A gear turns on two ball bearings round a cable sleeve in a robot's waist. This piece keeps the bearings' inner rings in place along the sleeve. The same piece serves in two spots.

Heights are from the sleeve's shoulder, on which the lower bearing stands:
- Sleeve: 99.98 mm diameter.
- Bearings 61820: 100 × 125 × 13; inner ring 108 mm outside. The lower one fills 0 to 13, the upper one 19 to 32.
- The gear's web between the outer rings is 6 mm thick, with a 119 mm bore, and turns.
- Above the upper bearing is a ceiling at 38.5, which doesn't turn against the sleeve.
- Spur teeth, so hardly any thrust. Grease all round.
- 300 a year.

Both spots want a plain ring. Between the inner rings it must be as high as the gear's web between the outer ones, 6 mm, or the bearings would be loaded against each other. The same 6 mm above the upper bearing leaves 0.5 mm under the ceiling, so nothing is clamped and one size does for both.

The outside is 108 mm, equal to the inner ring. It backs that ring and stays 5.5 mm clear of the turning web. The bore is 100.1 mm, 0.12 mm loose on the sleeve, so it slides on by hand.

I turn it from thick-walled C45 tube in two chuckings, which wastes far less than solid bar. The outer edges have 0.8 mm chamfers, and blackening is enough protection in grease.

CAD program (build123d, mm):

```python
"""Sleeve spacer, drawn up from its own lower face, which lies 13 or 32 above the sleeve's shoulder.

GEAR_UNDER and GEAR_TOP are heights above the underside of the robot's base; the shoulder is at 340 there.
"""

from collections import namedtuple
from math import asin, atan2, cos, hypot, pi, sin
from build123d import *

DRAFT = 1.5
LEAD_IN = 0.8
EDGE_BREAK = 0.5
ROUND = "round"
Rim = namedtuple("Rim", "name plane face hole size", defaults=(False, EDGE_BREAK))


def outline(*rows):
    """A face, counter-clockwise. A row is a corner (x, y), a rounded one (x, y, r), or a circle that it wraps (x, y, r, ROUND)."""
    wraps = [row[2] if len(row) == 4 else 0 for row in rows]
    ways = []
    for a, b, ra, rb in zip(rows, rows[1:] + rows[:1], wraps, wraps[1:] + wraps[:1]):
        ways.append(atan2(b[1] - a[1], b[0] - a[0]) - asin((rb - ra) / hypot(b[0] - a[0], b[1] - a[1])))
    bends = []
    for row, wrap, come, go in zip(rows, wraps, ways[-1:] + ways[:-1], ways):
        centre, r, turn = Vector(row[:2]), wrap, (go - come) % (2 * pi)
        if not wrap:
            turn = (turn + pi) % (2 * pi) - pi
            r = (row[2] if len(row) == 3 else 0) * (1 if turn > 0 else -1)
            centre += Vector(-sin(come + turn / 2), cos(come + turn / 2)) * (r / cos(turn / 2))
        bends.append([centre + Vector(sin(a), -cos(a)) * r for a in (come, come + turn / 2, come + turn)])
    edges = []
    for bend, following in zip(bends, bends[1:] + bends[:1]):
        if (bend[0] - bend[2]).length > 1e-6:
            edges.append(Edge.make_three_point_arc(*bend))
        edges.append(Edge.make_line(bend[2], following[0]))
    return Face(Wire(edges))


def prism(face, z0, z1, plane=Plane.XY, edge=0):
    """The face from z0 to z1 along the plane's normal, without draft; edge rounds both ends."""
    with BuildPart() as p:
        extrude(plane.offset(z0) * face, amount=z1 - z0, dir=plane.z_dir)
        if edge:
            ends = p.edges().group_by(Axis(plane.origin, plane.z_dir))
            fillet(ends[0] + ends[-1], edge)
    return p.part


def boss(face, z0, z1, edge=0, taper=DRAFT, plane=Plane.XY):
    """The face at z0, drawn out to z1 along the plane's normal with draft; edge rounds that end."""
    way, root = plane.z_dir * (1 if z1 > z0 else -1), plane.offset(z0)
    with BuildPart() as p:
        extrude(root * face, amount=abs(z1 - z0), dir=way)
        draft([f for f in p.faces() if abs(f.normal_at().dot(way)) < 0.5], Plane(root.origin, z_dir=way), taper)
        if edge:
            fillet(p.edges().group_by(Axis(root.origin, way))[-1], edge)
    return p.part


def turned(rows, plane=Plane.XY):
    """A solid of revolution about the plane's normal, from rows (diameter, z)."""
    section = Face(Wire.make_polygon([(d / 2, 0, z) for d, z in rows]))
    return plane * Solid.revolve(section, 360, Axis.Z)


def seat_cuts(seats):
    """Each seat's cut; that of a fit starts with its lead-in."""
    cuts = []
    for s in seats:
        mouth = [(0, 0), (s.d + 2 * LEAD_IN, 0), (s.d, LEAD_IN)] if s.fit else [(0, 0), (s.d, 0)]
        cuts.append(turned(mouth + [(s.d, s.depth), (0, s.depth)], Plane(s.at, z_dir=s.way)))
    return cuts


def drill_size(hole):
    """A reamed hole is drilled under its size."""
    return hole.d - (0.2 if hole.d <= 13 else 0.5) if hole.ream else hole.d


def drill_cuts(holes):
    """Each hole with the drill's point; threads are plain, at the major diameter."""
    cuts = []
    for h in holes:
        mouth = [(0, -0.3), (h.tap, -0.3), (h.tap, h.thread), (h.d, h.thread)] if h.tap else [(0, -0.3), (h.d, -0.3)]
        if h.sink:
            mouth[1:2] = [(h.sink + 0.6, -0.3), (h.tap or h.d, (h.sink - (h.tap or h.d)) / 2)]
        floor = [(h.d, h.depth), (drill_size(h), h.depth)] if h.ream else [(h.d, h.depth)]
        cuts.append(turned([*mouth, *floor, (0, h.depth + 0.3 * drill_size(h))], Plane(h.at, z_dir=h.way)))
    return cuts


def slot_face(slot):
    ends = [(way * (slot.long - slot.wide) / 2, 0, slot.wide / 2, ROUND) for way in (1, -1)]
    return Plane(slot.at, x_dir=slot.along, z_dir=slot.way), outline(*ends)


def slot_mouth(slot):
    return Rim("dowel slot", *slot_face(slot), True)


def rim_cut(rim):
    """What the chamfer takes off."""
    wider, deep = Face(rim.face.outer_wire().offset_2d(rim.size)), 2 * rim.size
    if rim.hole:
        return boss(wider, 0, deep, taper=45, plane=rim.plane)
    return prism(Face(wider.outer_wire().offset_2d(rim.size)), 0, deep, rim.plane) - boss(wider, deep, 0, taper=45, plane=rim.plane)


def machined(casting, seats, holes=(), slots=(), rims=()):
    with BuildPart() as p:
        add(casting)
        for cut in seat_cuts(seats):
            add(cut, mode=Mode.SUBTRACT)
        slotted = [prism(face, 0, slot.depth, plane) + rim_cut(slot_mouth(slot)) for slot in slots for plane, face in [slot_face(slot)]]
        if cuts := [*drill_cuts(holes), *slotted, *map(rim_cut, rims)]:
            add(cuts, mode=Mode.SUBTRACT)
    return p.part


Round = namedtuple("Round", "outside inside", defaults=((),))
C = LEAD_IN


def step_up(d, z):
    return [(d - 2 * C, z), (d, z + C)]


def step_down(d, z):
    return [(d, z - C), (d - 2 * C, z)]


THIN = (100, 125, 13)  # ball bearing 61820 C3; the outer rings turn with the gear and are pressed in, the inner ones slide on the sleeve
GEAR_UNDER = 340
GEAR_TOP = 372
SPACER_HIGH = GEAR_TOP - GEAR_UNDER - 2 * THIN[2]  # one spacer lies between the inner rings, one between the upper ring and the ceiling
SLEEVE_SPACER = Round([*step_up(108, 0), *step_down(108, SPACER_HIGH)], [(THIN[0] + 0.1, 0), (THIN[0] + 0.1, SPACER_HIGH)])
shape = SLEEVE_SPACER
seats = ()
holes = ()
rims = ()

outside, inside = shape

result = machined(turned([*outside, *(inside[::-1] or [(0, outside[-1][1]), (0, outside[0][1])])]), seats, holes, rims=rims)
```
